A robot's gripper hangs on this shaft and turns with it, endlessly. Datum: z 0 is the top of the upper wrist bearing, on the axis.

Two angular-contact bearings with 25 mm bore, 7 mm high, stand 1.5 mm apart with a shim between their inner rings; the lower one ends at z −15.5. Inner rings measure 28.8 mm outside, and outer rings begin at 29 mm. A belt wheel lies on the upper inner ring and must clamp the whole stack. Its spigot reaches z −1.6, and its three M3 screws stand on 9.7 mm radius at 90, 210 and 330 degrees.

The gripper's frame meets the shaft at z −21.5, with three M3 screws on 9.5 mm radius at 30, 150 and 270 degrees and two 2 mm pins at x ±10. A 29 mm opening in its lid surrounds the shaft. A slip ring of 12.5 mm diameter hangs in the middle, wires below.

Loads: 1 N m of tilt, 0.6 N m of torque. 200 a year.

The shaft is short and round, so it is turned from 30 mm 6061-T6 bar, then tapped and reamed in a jig, and anodised. Seat and shoulder are cut in one chucking, so they run true.

The 25 mm seat ends at z −2, below the top of the upper bearing and 0.4 mm short of the wheel's spigot. The wheel's screws can therefore pull the inner rings and shim against the shoulder and preload the pair.

The shoulder is 28 mm across: it bears on the inner ring, stays clear of the outer one and passes the lid's opening with 0.5 mm to spare.

A 13 mm bore takes the slip ring. This leaves the upper M3 threads 1.7 mm of wall inside and 1.3 mm outside, enough for 0.6 N m, which is 21 N at each screw. Threads and pin holes for the gripper enter from below.

CAD program (CadQuery, mm):

```python
"""Wrist shaft."""

import cadquery as cq

PITCH = 0.5  # of an M3 thread
WRIST_Z, GRIPPER_Z = 122.5, 106
BEARING_BORE = 25
BEARING_H = 7
LIP_T = 1.5
NOSE_Z = -2 * BEARING_H - LIP_T
SHAFT_TOP = -2
SHAFT_BORE = 13
SHOULDER_D = 28
FRAME_TOP = -5
FRAME_Z = -9
WRIST_FOOT = GRIPPER_Z + FRAME_TOP - WRIST_Z


def tap(body, z, way, r, start, length, grip):
    """Three M3 threads on a circle, cut from height z up (way 1) or down (way -1)."""
    depth = length - grip + 2 * PITCH
    face = cq.Workplane("XY", origin=(0, 0, z))
    for d, deep in ((3, depth), (3 - PITCH, depth + 3 * PITCH)):
        body = body.copyWorkplane(face).polarArray(r, start, 360, 3).circle(d / 2).cutBlind(way * deep)
    return body


shaft = (
    cq.Workplane("XY", origin=(0, 0, WRIST_FOOT))
    .circle(SHOULDER_D / 2)
    .extrude(NOSE_Z - WRIST_FOOT)
    .faces(">Z")
    .workplane()
    .circle(BEARING_BORE / 2)
    .extrude(SHAFT_TOP - NOSE_Z)
    .faces(">Z")
    .workplane()
    .hole(SHAFT_BORE)
)

# Wheel screw
shaft = tap(shaft, SHAFT_TOP, -1, 9.7, 90, 10, 5)

# Gripper screw
shaft = tap(shaft, WRIST_FOOT, 1, 9.5, 30, 10, FRAME_TOP - FRAME_Z)

# Gripper dowel
shaft = (
    shaft.copyWorkplane(cq.Workplane("XY", origin=(0, 0, WRIST_FOOT)))
    .pushPoints([(10, 0), (-10, 0)])
    .circle(2 / 2)
    .cutBlind(8 / 2 + 1)
)

result = shaft
```
